Near each end of a drone's skids sits a soft cushion, the only thing that touches the ground. This part is its inner body.

- It sits on an 8 mm glass-fibre tube whose axis runs 10 mm above the ground.
- Three outer rings, 20 mm in diameter, 11 mm long and with a 16.9 mm bore, sit round it 13.3 mm apart, centre to centre.
- Along the tube there are 99.5 mm between the leg's grommet and the tube's end cap.
- The leg's eye round the tube is 14 mm in diameter, so it hangs 3 mm above the ground.
- The tube has a 6 mm bore and a stiffness of 40 GPa. It rests in two legs 102 mm apart, and the middle of the rings lies 83 mm beyond the nearer one.
- A hard landing puts 88 N on one cushion.
- Grass, gravel and dry weather.
- 20,000 a year.

Softness matters here and accuracy doesn't, so the core is foam, cut to length from extruded tube. There is no mould to pay for.

The bore is 7.9 mm, 0.1 mm tight on the skid, and holds the core in place while the glue sets. The outside is 17 mm, 0.1 mm tight in the rings for the same reason. That leaves about 4.5 mm of foam under the rings to give way on landing. Only 3 mm of travel can be used, though: then the leg's eye touches the ground too.

Three rings at 13.3 mm pitch take up 37.6 mm. A length of 40 mm carries them all and fits easily between grommet and cap. How far the foam sinks under 88 N has to be tested. Whatever the foam, the cushion won't be alone on the ground in a hard landing: with a second moment of area of 137 mm⁴, the skid itself would bend 88 × 83² × (83 + 102) / (3 × 40,000 × 137) = 6.8 mm, over twice the 3 mm under the leg's eye. The leg must stand the rest of the blow.

The part in OpenSCAD (millimetres):

```openscad
// Cushion core, stood on end: the skid's axis is z, and one cut end lies on z = 0.

$fn = 96;

TUBE_OD = 8;
CUSHION_CORE_D = 17;
CUSHION_L = 40;
CUSHION_BORE = TUBE_OD - 0.1;

eps = 0.01;

difference() {
    cylinder(d = CUSHION_CORE_D, h = CUSHION_L);
    translate([0, 0, -eps])
        cylinder(d = CUSHION_BORE, h = CUSHION_L + 2 * eps);
}
```
